- Carries a side broom and its motor, about 4 kg, at the front corner of a floor-cleaning robot. When the broom hits something, the arm swings inward by 14°; a spring brings it back.
- Datum: the pivot. Pivot and stop are 10 mm shoulder screws, shoulder 10 mm long. The pivot has the 1 mm flange of its bush above the arm and a 1 mm washer, 24 mm across, below; the stop has such a washer above and 1 mm free below. The stop lies 42 mm behind the pivot and limits the swing both ways. The pivot's bush is 12 mm outside.
- The spring hooks to a post with an M6 stud, 70 mm behind the pivot.
- Motor: hangs under the arm by a 68 mm square face, four M6 threads on a 70 mm circle, axis 178 mm ahead of the pivot. It must lean 3°, so that the broom dips in front.
- Load: bumps of 5 g.
- Left and right, 400 a year in all.

One flat strip can hold pivot, stop, spring and motor, so the arm is laser cut from 8 mm S235. With flange and washer, the full thickness would fill the pivot's 10 mm shoulder and leave no play: plate a few tenths over 8 mm would clamp the arm, and the broom could not yield. So a spot face under the pivot, 26 mm across to clear the washer, leaves 7.8 mm of plate and 0.2 mm of play.

At 5 g the broom and motor weigh 196 N, which gives 35 N m at the pivot. The arm's own 0.95 kg ahead of the pivot, centred 109 mm out, adds 5 N m. The arm is about 60 mm wide there, 48 beside the bush, and 7.8 thick at the spot face: 40,000 / (48 x 7.8² / 6) = 82 MPa, against a yield of 235.

A single 3° bend, 100 mm ahead of the pivot, leans the motor. It saves a wedge on top of the motor, and the pivot stays upright. The outline is symmetrical, so one part serves both sides.

The stop is a curved slot of radius 42, 10.4 mm wide, which lets the arm swing 14°. The arm widens to 72 mm over the motor and narrows to a tail for the spring's post.

After folding, the pivot hole is reamed to 12 mm and spot-faced from below, and the tail tapped M6. The part is zinc plated.

The model, in CadQuery:

```python
"""Broom arm."""

import math

import cadquery as cq

CLEAR = {3: 3.4, 4: 4.5, 5: 5.5, 6: 6.6, 8: 9, 10: 11, 12: 13.5}  # ISO 273, medium
LUG_T = 8
PIVOT_D = 10
BUSH_D = 12
SPOT_FACE = (26, 7.8)  # under the pivot: its width, and the thickness that it leaves, for play on the shoulder
ARM_L = 178
ARM_YIELD = 14
BROOM_TILT = 3
ARM_KINK = 100
BEND_R = 12

ARM_TAIL, ARM_SLOT = (0, -70), 42
ARM_SEAT = cq.Location((0, ARM_KINK, LUG_T / 2), (-BROOM_TILT, 0, 0)) * cq.Location(
    (0, ARM_L - ARM_KINK, -LUG_T / 2)
)


def on_seat(y, z):
    """The (y, z) of a point given in the frame of the motor's seat."""
    return (ARM_SEAT * cq.Location((0, y, z))).toTuple()[0][1:]


def bend_point(radius, angle):
    """The (y, z) of a point around the centre of the bend, at an angle from +Z."""
    a = math.radians(angle)
    y = ARM_KINK - (BEND_R + LUG_T / 2) * math.tan(math.radians(BROOM_TILT / 2))
    return (y + radius * math.sin(a), -BEND_R + radius * math.cos(a))


def slot_point(radius, angle):
    """A point around the pivot, at an angle from -Y."""
    a = math.radians(angle)
    return (radius * math.sin(a), -radius * math.cos(a))


# Bent sheet
arm = (
    cq.Workplane("YZ")
    .moveTo(-90, 0)
    .lineTo(*bend_point(BEND_R, 0))
    .threePointArc(bend_point(BEND_R, BROOM_TILT / 2), bend_point(BEND_R, BROOM_TILT))
    .lineTo(*on_seat(36, 0))
    .lineTo(*on_seat(36, LUG_T))
    .lineTo(*bend_point(BEND_R + LUG_T, BROOM_TILT))
    .threePointArc(bend_point(BEND_R + LUG_T, BROOM_TILT / 2), bend_point(BEND_R + LUG_T, 0))
    .lineTo(-90, LUG_T)
    .close()
    .extrude(40, both=True)
)

# Outline
blank = (
    cq.Sketch()
    .polygon(
        [
            (20, -84),
            (36, ARM_KINK - 50),
            (36, 2 * ARM_L),
            (-36, 2 * ARM_L),
            (-36, ARM_KINK - 50),
            (-20, -84),
            (20, -84),
        ]
    )
    .vertices("<Y")
    .fillet(12)
    .reset()
    .vertices(cq.selectors.BoxSelector((-40, ARM_KINK - 51, -1), (40, ARM_KINK - 49, 1)))
    .fillet(40)
    .reset()
)
arm = arm.intersect(cq.Workplane("XY", origin=(0, 0, -20)).placeSketch(blank).extrude(40))
arm = arm.faces(">Y").edges("not |X").fillet(10)

# Arc slot
half_angle = ARM_YIELD / 2 - 0.25
inner = ARM_SLOT - (PIVOT_D + 0.4) / 2
outer = ARM_SLOT + (PIVOT_D + 0.4) / 2
slot = (
    cq.Workplane("XY")
    .moveTo(*slot_point(inner, -half_angle))
    .threePointArc(slot_point(inner, 0), slot_point(inner, half_angle))
    .tangentArcPoint(slot_point(outer, half_angle), relative=False)
    .threePointArc(slot_point(outer, 0), slot_point(outer, -half_angle))
    .tangentArcPoint(slot_point(inner, -half_angle), relative=False)
    .close()
    .extrude(LUG_T)
)
arm = arm.cut(slot)

# Pivot and tail
arm = arm.cut(cq.Workplane("XY").circle(BUSH_D / 2).extrude(LUG_T))
arm = arm.cut(
    cq.Workplane("XY", origin=(0, 0, -1)).circle(SPOT_FACE[0] / 2).extrude(LUG_T - SPOT_FACE[1] + 1)
)
arm = arm.cut(cq.Workplane("XY").moveTo(*ARM_TAIL).circle(6 / 2).extrude(LUG_T))

# Broom motor
arm = arm.cut(
    cq.Workplane(cq.Plane(ARM_SEAT))
    .polarArray(70 / 2, 45, 360, 4)
    .circle(CLEAR[6] / 2)
    .extrude(LUG_T)
)

result = arm
```
